- Purpose: it carries a six-axis arm on the frame of a mobile base. The arm's lowest joint stands on it and turns about a vertical axis. Origin on that axis, x forward.
- Below: two cross rails, 20 mm wide, centred at x = -50.5 and +67.5 mm, with slots for M5 nuts.
- Above: the joint's aluminium hub, 72 mm across, with six M4 threads at 23 mm radius (0°, 60° and so on) and three 6 mm dowels at 28 mm radius (30°, 150°, 270°). A 12 mm cable tube stands 8 mm out of its centre. Round the hub the joint's case, 105 mm across, turns 1 mm above the plate.
- Neighbouring top plates leave free x = -62.5 to +79.5 mm and y = ±55.5 mm.
- Load: 25 N m of tilting in any direction, and 38 N m of torque about the axis at peak.
- The hub must drop onto its place without force.
- Yearly number: 100.

Tilting decides the thickness. The rails are 118 mm apart, so 25 N m puts 25 x 67.5 / 118 = 14.3 N m into the plate beside the hub. Across the bore and one dowel hole about 90 mm of width remains. At 4 mm that gives 60 MPa. At 2 mm it would be 240 MPa, which is yield for this steel.

I cut the plate by laser from S235, 141.5 x 110 mm, and coat it. Four 5.5 mm holes at y = ±43 mm spread the pull along the rails, and keep the screw heads, 9.5 mm across, 9 mm clear of the turning case. The centre hole is 14.3 mm, so the cable tube passes freely, and six 4.5 mm holes take the hub's screws from below.

The dowels keep the joint from turning. Even if one takes all 38 N m, it presses with 1,360 N, or 57 MPa. Their holes are reamed to 6.07 mm in a bushed jig after coating, since even 0.05 mm of paint on the wall would narrow them by 0.1 mm. The 0.07 mm of room covers the position errors of both hole patterns, so the hub drops on.

The part in FreeCAD (millimetres):

```python
"""Arm plate. The program's origin lies 143 mm behind the brief's, which is on the joint's axis, and level with the plate's underside; x points forward, z up."""

import math
import FreeCAD as App
import Part
from FreeCAD import Vector

ARM_X = 143  # waist axis from the middle of the base
CLEAR = {4: 4.5, 5: 5.5}  # clearance holes
BASE_LENGTH = 445
PROFILE = 20
SHEET = 2
ARM_PLATE_T = 4
SEAM = 0.5  # between neighbouring panels
END_X = BASE_LENGTH / 2
FRAME_X = END_X - SHEET
OUTER_X, INNER_X = FRAME_X - PROFILE / 2, 92.5  # middles of the front and the rear cross rail
BULGE_X = 80.5
BAY_X = BULGE_X + SEAM  # rear edge of the plate
ARM_PLATE_Y = 55
ARM_SCREW_Y = 43
OUTPUT_R = 23
DOWEL_D, HUB_R, HUB_HOLES = 6, 28, (30, 150, 270)
TUBE_D = 14
OUTPUT_SCREWS = 6
MILLED_ZONE, JIG_ZONE = 0.02, 0.05  # position of dowel holes that are reamed in one set-up on the mill, and in a bushed jig
DOWEL_ROOM = MILLED_ZONE + JIG_ZONE  # room in the dowel holes, so that the hub drops on
LINK_BORE = TUBE_D + 0.3  # hole for the cable tube


def polar(r, angle):
    return r * math.cos(math.radians(angle)), r * math.sin(math.radians(angle))


def holes(points, d, start, end):
    """Round holes along z, to be taken from a piece."""
    return [Part.makeCylinder(d / 2, end - start, Vector(x, y, start)) for x, y in points]


def front_deck(y0, y1, screw_ys):
    deck = Part.makeBox(END_X - BAY_X, y1 - y0, ARM_PLATE_T, Vector(BAY_X, y0, 0))
    corners = [e for e in deck.Edges if e.BoundBox.ZLength > ARM_PLATE_T / 2]
    deck = deck.makeFillet(0.8, corners)
    screws = [(x, y) for x in (INNER_X, OUTER_X) for y in screw_ys]
    return deck.cut(holes(screws, CLEAR[5], 0, ARM_PLATE_T))


WAIST_DOWELS = [(ARM_X + x, y) for x, y in [polar(HUB_R, a) for a in HUB_HOLES]]
WAIST_SCREWS = [(ARM_X + x, y) for x, y in [polar(OUTPUT_R, i * 360 / OUTPUT_SCREWS) for i in range(OUTPUT_SCREWS)]]

plate = front_deck(-ARM_PLATE_Y, ARM_PLATE_Y, [-ARM_SCREW_Y, ARM_SCREW_Y])
plate = plate.cut(
    holes([(ARM_X, 0)], LINK_BORE, 0, ARM_PLATE_T)
    + holes(WAIST_SCREWS, CLEAR[4], 0, ARM_PLATE_T)
    + holes(WAIST_DOWELS, DOWEL_D + DOWEL_ROOM, 0, ARM_PLATE_T)  # reamed
)

result = plate
Part.show(result)
```
